This is the body of a spring balancer that swings between two cheeks, 324 mm apart, behind a robot's shoulder. Take the swing axis as zero and measure toward the rod's eye.

- Two needle bearings, 40 × 47 × 20 mm, one each side, run on pins that reach in to 138.5 mm from the middle. The pins' 56 mm shoulders, 159.2 mm from the middle, keep the body in place sideways.
- A bronze bush for the 50 mm rod, 60 mm outside and 45 mm long, ends at 448 mm.
- Two nested springs, 244 and 173 mm outside and 194 and 137 mm inside, push on a floor at 423 mm with 21.4 kN together.
- A 250 mm piston travels between −219 and −6 mm.
- An end cap closes the rear at −190 mm, with a 264 mm pilot and twelve M10 on 286 mm. Whenever the rod's eye is free, the cap holds the springs, which still push with 12 kN.

It lives in dust and splashes, and is handled by crane. Yearly need: 300.

The spring force pulls the wall between floor and trunnions. A 300 mm cylinder with an 11 mm wall has 9990 mm² of section, so 21.4 kN gives about 2 MPa. Pouring sets the wall, then, and ductile iron cast lying down round one core is the cheap way to such a closed-ended drum.

The floor is about 20 mm thick. A central boss rises from it, centres the inner spring and gives the bush its full 45 mm. The outer spring is kept by the wall, which narrows to 252 mm there.

The trunnion bosses end 159 mm from the middle, 3 mm inside each cheek. They also stand into the drum as far as 130 mm, which leaves 8 mm of iron behind each bearing seat and still lets the piston's rim pass with 5 mm.

Both ends are turned and the bearing seats milled. Two cast lugs with 9 mm holes are for lifting. They are 10 mm thick, since a shackle whose 8 mm pin passes the hole opens only 12 mm, and would not go over a lug of 20 mm.

If the bush ended flush with the nose, dust and water could follow the rod into it. So the nose stands 7 mm beyond the bush, to 455 mm, with the 60 mm bore carried through for a press-in wiper, 50 × 60 × 7 mm, which goes in after the bush.

CAD program (CadQuery, mm):

```python
"""Balancer shell."""

import math
import cadquery as cq

STOCK = 3  # machining allowance of the castings
LEAD = 0.5  # lead-in chamfer of turned pieces and seats
CUP_GRIP = 0.02  # off the seat of a drawn needle cup, which is N6


def tangents(circles):
    """The straight runs of a belt laid anticlockwise round circles (u, v, r); a negative radius is a hollow."""
    runs = []
    for (u0, v0, r0), (u1, v1, r1) in zip(circles, [*circles[1:], circles[0]]):
        way = math.atan2(v1 - v0, u1 - u0) + math.asin((r0 - r1) / math.hypot(u1 - u0, v1 - v0))
        s, c = math.sin(way), math.cos(way)
        runs.append(((u0 + r0 * s, v0 - r0 * c), (u1 + r1 * s, v1 - r1 * c)))
    return runs


def belt(plane, circles):
    runs = tangents(circles)
    outline = plane.moveTo(*runs[0][0])
    for (_, end), (after, _) in zip(runs, [*runs[1:], runs[0]]):
        outline = outline.lineTo(*end).tangentArcPoint(after, relative=False)
    return outline.close()


def spin(profile):
    """A profile of (radius, height) revolved about Z."""
    return cq.Workplane("XZ").polyline(profile).close().revolve(360, (0, 0), (0, 1))


def seat(face, d, depth):
    """The cutter of a milled round face and the H7 seat in it, with a lead-in. The mouth is at z = 0, facing up."""
    r = d / 2
    return spin([(0, -depth), (r, -depth), (r, -LEAD), (r + LEAD, 0),
                 (face / 2, 0), (face / 2, STOCK + 1), (0, STOCK + 1)])


SHELL_R, SHELL_WALL, SHELL_FRONT, SHELL_REAR, SPRING_FLOOR = 150, 11, 448, -190, 423
TRUNNION_BOSS = 159
TRUNNION_CUP = 47
ROD_BUSH = (60, 45)
ROD_WIPER = 7  # height of the wiper, which is pressed into the same bore ahead of the bush
NOSE = SHELL_FRONT + ROD_WIPER
SHELL_OUTSIDE = [(SHELL_R + 4, SHELL_REAR - STOCK), (SHELL_R + 4, SHELL_REAR + 22), (SHELL_R, SHELL_REAR + 60), (SHELL_R, 402), (SHELL_R - 3, 412), (128, SHELL_FRONT - 8), (120, SHELL_FRONT - 5), (46, SHELL_FRONT - 2), (42, NOSE + STOCK)]
SHELL_INSIDE = [(129, SHELL_REAR - 10), (129, SHELL_REAR + 26), (SHELL_R - SHELL_WALL, SHELL_REAR + 40), (SHELL_R - SHELL_WALL, 400), (126, SPRING_FLOOR), (66, SPRING_FLOOR), (63, SPRING_FLOOR - 9), (48, SPRING_FLOOR - 11), (44, SHELL_FRONT - ROD_BUSH[1]), (27, SHELL_FRONT - ROD_BUSH[1]), (27, NOSE + 10)]
LIFTING_LUGS = (385, -160)
LUG_THICK = 10  # a shackle with an 8 mm pin opens 12
CAP_PILOT = 264

# casting
shell = spin([(0, SHELL_REAR - STOCK), *SHELL_OUTSIDE, (0, NOSE + STOCK)])
for z in LIFTING_LUGS:
    lug = (
        belt(cq.Workplane("YZ").workplane(offset=-LUG_THICK / 2),
             [(SHELL_R - 8, z - 18, 6), (SHELL_R + 16, z, 17), (SHELL_R - 8, z + 18, 6)])
        .extrude(LUG_THICK)
        .faces("<X or >X").edges().fillet(3)
    )
    shell = shell.union(lug)
shell = shell.cut(spin([(0, SHELL_REAR - 10), *SHELL_INSIDE, (0, NOSE + 10)]))

boss = spin([(0, -29), (36, -29), (46, -20), (46, -14), (40, STOCK), (0, STOCK)])
for way in (-1, 1):
    shell = shell.union(boss.rotate((0, 0, 0), (0, 1, 0), way * 90).translate((way * TRUNNION_BOSS, 0, 0)))

# cap face and seat, nose face with the bush and wiper seat
cap_seat = seat(2 * SHELL_R + 12, CAP_PILOT, 32)
shell = shell.cut(cap_seat.rotate((0, 0, 0), (1, 0, 0), 180).translate((0, 0, SHELL_REAR)))
shell = shell.cut(seat(92, ROD_BUSH[0], ROD_WIPER + ROD_BUSH[1] + 1).translate((0, 0, NOSE)))

# boss faces and bearing seats
bearing_seat = seat(90, TRUNNION_CUP - CUP_GRIP, 21)
for way in (-1, 1):
    shell = shell.cut(bearing_seat.rotate((0, 0, 0), (0, 1, 0), way * 90).translate((way * TRUNNION_BOSS, 0, 0)))

# cap screws, M10: the thread, then the tap drill
cap_screws = cq.Workplane("XY", origin=(0, 0, SHELL_REAR)).polarArray(286 / 2, 15, 360, 12)
shell = shell.cut(cap_screws.circle(10 / 2).extrude(18))
shell = shell.cut(cap_screws.circle(8.5 / 2).extrude(18 + 3 * 1.5))

# lifting holes
lifting = (
    cq.Workplane("YZ")
    .pushPoints([(SHELL_R + 16, z) for z in LIFTING_LUGS])
    .circle(9 / 2)
    .extrude(LUG_THICK, both=True)
)
result = shell.cut(lifting)
```
